Two small gear motors turn two valve spools in the block of a hydraulic damper. One part must hold the motors under the block and take the spools' end thrust.

Datum: the damper's axis, x forward.
- Spools at x = -19, y = ±10 mm. Each pushes down with up to 150 N on its thrust bearing, 8 mm across, which stands on this part.
- An oil gallery at x = -26.5, y = 0 ends in a 9 mm O-ring seat; it pushes with up to 190 N and must be closed.
- Block: flat underside, M3 threads at x = -31.2, y = ±6 mm.
- Motors: 4 mm boss round a 3 mm shaft; two M1.6 threads 9 mm apart, on a line turned 62° from x, outward toward the front.
- The damper's barrel, 28 mm across, passes in front.
- A hood over the motors is bonded to this part's underside and sealed all round; it reaches from x = -28 to -8.5 and to y = ±19.5 mm.
- Stay within y = ±21 mm and behind x = -7 mm.
- Damp air; 4,000 a year.

The threads lie behind the loads, so the part works as a cantilever. Two spools at 12.2 mm and the gallery at 4.7 mm give 4.6 N m at the screw line. There the metal is 20 mm wide between and beside the holes. At 3.04 mm thick it sees about 147 MPa; at 2 mm it would see 340, above the 205 MPa yield of 304 stainless.

A flat plate does everything, so it is cut by laser and needs no bends. Its outline follows the block behind and the hood at the sides and front, with a 14.2 mm radius cut out for the barrel. Solid metal covers the gallery's O-ring.

Holes of 4.2 mm centre the motors' bosses. The four M1.6 holes are countersunk from the block's side, so the screw heads sink in and the plate lies flat. Two 3.4 mm holes take the M3 screws. Tumbling removes the burrs.

The model, in CadQuery:

```python
"""Motor plate."""

import math
import cadquery as cq

BARREL_R = 14
BLOCK_PLAN = [(-12, 19), (-26, 19), (-35, 9)]
SPOOL_X = -19
SPOOL_Y = 10
PLATE_T, PLATE_SCREW_X, PLATE_SCREW_Y, MOTOR_SCREWS_APART = 3.04, -31.2, 6, 9
MOTOR_TURN = math.atan2(-SPOOL_X, SPOOL_Y)  # each motor turns its flat side to the barrel
HOOD_FRONT = -8.5
HOOD_HALF = 19.5

MOTOR_SCREWS = [
    (
        SPOOL_X + k * MOTOR_SCREWS_APART / 2 * math.cos(MOTOR_TURN),
        side * (SPOOL_Y + k * MOTOR_SCREWS_APART / 2 * math.sin(MOTOR_TURN)),
    )
    for side in (1, -1)
    for k in (1, -1)
]
PLATE_SCREWS = [(PLATE_SCREW_X, side * PLATE_SCREW_Y) for side in (1, -1)]

left = [(HOOD_FRONT, HOOD_HALF), (BLOCK_PLAN[1][0], HOOD_HALF), BLOCK_PLAN[2]]

plate = (
    cq.Workplane("XY")
    .polyline(left + [(x, -y) for x, y in left[::-1]])
    .close()
    .extrude(PLATE_T)
    .edges("|Z")
    .fillet(2)
    .faces(">Z")
    .workplane(origin=(0, 0, PLATE_T))
    .circle(BARREL_R + 0.2)
    .cutThruAll()
    .pushPoints([(SPOOL_X, SPOOL_Y), (SPOOL_X, -SPOOL_Y)])
    .hole(2 * 2.1)
    .pushPoints(PLATE_SCREWS)
    .hole(2 * 1.7)
    .pushPoints(MOTOR_SCREWS)
    .cskHole(1.8, 3.3, 90)
)

result = plate
```
